- The fixed axle on a mast's tip, round which a 1.9 kg camera head pans. No wires pass through.
- Heights from the mast fitting's top face.
- Below 0: a 16 mm socket, 19 deep, with an M6 thumb screw at −10. A 3 mm dowel stands 2.5 mm proud, 12.5 mm off axis and, seen from above, 120° clockwise from the flats of the plates and flag.
- 3.5 to 7.5: shaft seal for a 20 mm shaft, in a housing 32 mm across that starts at 3.5.
- 9 to 14 and 20 to 25: ball bearings, 17 mm bore, with a spacer between.
- 25 to 39.3: thrust collar and worm wheel with 10 mm bores, clutch plates, disc springs and flag. Plates and flag have 10.2 mm D-holes, flat 4.4 mm off centre, the first at 28.
- 39.3 to 44.3: nut, M10 × 0.75.
- Loads: 1 N·m of overhang, 1 N·m of twist, 400 N of spring force.
- Drips. 130 a year.

Since nothing runs through it, the spindle is solid. It is turned from 7075, which is harder than 6061 under the thumb screw and in the fine thread, and about a third of the weight of steel at the top of a mast.

The spigot is 15.95 mm across and 18 long, with a 14 mm neck 7 mm wide at the thumb screw. The screw can bruise the neck without jamming the spigot in its socket. Overhang bends the neck at only 4 MPa.

A 32 × 3 mm flange sits on the fitting, and a 3.2 mm hole takes the dowel. Above it come 20 mm for the seal and 17 mm for the bearings. The shoulder between them carries the lower bearing. The 17 mm seat ends 0.5 mm short of the upper bearing's face, so the thrust collar presses on the bearing and not on the spindle.

The 10 mm stem has one milled flat, 4.3 mm off centre, which keys the clutch plates and flag. The wheel's round bore can slip on it.

CAD program (build123d, mm):

```python
"""Pan spindle. z = 0 lies 18 mm above the mast fitting's top face, from which the brief gives its heights."""

from collections import namedtuple
from math import cos, radians, sin
from build123d import *

Z = Vector(0, 0, 1)
ON_FLOOR = (Align.CENTER, Align.CENTER, Align.MIN)
FINE_PITCH = {10: 0.75}
PITCH = {2: 0.4, 2.5: 0.45, 3: 0.5, 4: 0.7, 5: 0.8, 6: 1.0, **FINE_PITCH}
Bore = namedtuple("Bore", "at way d depth kind blind sink", defaults=("drill", False, 0))


def polar(r, angle, z=0.0):
    return Vector(r * cos(radians(angle)), r * sin(radians(angle)), z)


def pilot(hole):
    """Diameter and depth of the drilled hole that a blind thread or reamed hole is cut in."""
    return (hole.d - PITCH[hole.d], hole.depth + 2 * PITCH[hole.d]) if hole.kind == "tap" else (round(hole.d - 0.2, 1), hole.depth + 0.5)


def steps(z, *runs, edge=0.4, inside=False):
    """(r, z) points of a stepped outside or bore that starts at z; a run is (diameter, end). Free edges get a lead-in."""
    way, points = -1 if inside else 1, []
    sizes = [way * d / 2 for d, _ in runs]
    groove = [0 < k < len(runs) - 1 and sizes[k - 1] > sizes[k] < sizes[k + 1] for k in range(len(runs))]
    for k, (d, end) in enumerate(runs):
        lead = [edge if not 0 <= n < len(runs) else 0 if groove[n] else min(edge, max(sizes[k] - sizes[n], 0) / 2) for n in (k - 1, k + 1)]
        first, last = (c if d and c >= 0.15 else 0 for c in lead)
        points += [(d / 2 - way * first, z)] * bool(first) + [(d / 2, z + first), (d / 2, end - last)] + [(d / 2 - way * last, end)] * bool(last)
        z = end
    return points


DOWEL_HOLE = 3.2
MAST_TURN = -30  # less 90, this is the angle of the dowel's hole from the stem's flat
SPIGOT_D = 16
SPIGOT_L = 18
CLOCK_R = 12.5
FACE = 6
MESH_Z = 14.5
BEARING_ID = 17
BEARING_W = 5
BEARING_ZS = (-9, 2)
SHOULDER_D = 20
CARTRIDGE_D = 32
BEARINGS_TOP = BEARING_ZS[1] + BEARING_W
STEM_D, STEM_FLAT, STEM_END = 10, 4.3, 28
PLATE_T = 1.5
WHEEL_Z = MESH_Z - FACE / 2
PLATE_ZS = (WHEEL_Z - PLATE_T, WHEEL_Z + FACE)
FLAT_FROM = PLATE_ZS[0] - 0.5
SHAFT_FLANGE_Z, SHAFT_FLANGE_T = -18, 3
SHAFT_RUNS = ((SHOULDER_D, BEARING_ZS[0]), (BEARING_ID, BEARINGS_TOP - 0.5), (STEM_D - 0.02, STEM_END))
NECK_Z, NECK_W, NECK_D = SHAFT_FLANGE_Z - 10, 7, 14
SPINDLE_OUT = steps(SHAFT_FLANGE_Z - SPIGOT_L, (SPIGOT_D - 0.05, NECK_Z - NECK_W / 2), (NECK_D, NECK_Z + NECK_W / 2), (SPIGOT_D - 0.05, SHAFT_FLANGE_Z),
                    (CARTRIDGE_D, SHAFT_FLANGE_Z + SHAFT_FLANGE_T), *SHAFT_RUNS, edge=0.5)
SPINDLE_HOLES = [Bore(polar(CLOCK_R, MAST_TURN - 90, SHAFT_FLANGE_Z), Z, DOWEL_HOLE, SHAFT_FLANGE_T)]


def rod(at, way, d, length, mode=Mode.ADD):
    with Locations(Plane(Vector(at), z_dir=way)):
        Cylinder(d / 2, length, align=ON_FLOOR, mode=mode)


def block(xs, ys, zs, mode=Mode.ADD):
    with Locations((sum(xs) / 2, sum(ys) / 2, sum(zs) / 2)):
        Box(*(abs(b - a) for a, b in (xs, ys, zs)), mode=mode)


def drill(holes):
    for hole in holes:
        rod(hole.at, hole.way, hole.d, hole.depth, Mode.SUBTRACT)
        if hole.kind in ("tap", "ream") and hole.blind:
            rod(hole.at, hole.way, *pilot(hole), Mode.SUBTRACT)
        if hole.sink:
            with Locations(Plane(hole.at, z_dir=hole.way)):
                Cone(hole.sink / 2, hole.d / 2 - 0.1, (hole.sink - hole.d) / 2 + 0.1, align=ON_FLOOR, mode=Mode.SUBTRACT)


def half_section(outside, inside=None):
    inside = inside or [(0, outside[0][1]), (0, outside[-1][1])]
    with BuildSketch(Plane.XZ) as section:
        Polygon(*outside, *inside[::-1], align=None)
    return section.sketch


def span(middle, size):
    return middle - size / 2, middle + size / 2


outside = SPINDLE_OUT
inside = None
holes = SPINDLE_HOLES

with BuildPart() as shaft:
    revolve(half_section(outside, inside), Axis.Z)
    block((STEM_FLAT, STEM_D), span(0, STEM_D), (FLAT_FROM, STEM_END), Mode.SUBTRACT)
    drill(holes)

result = shaft.part
```
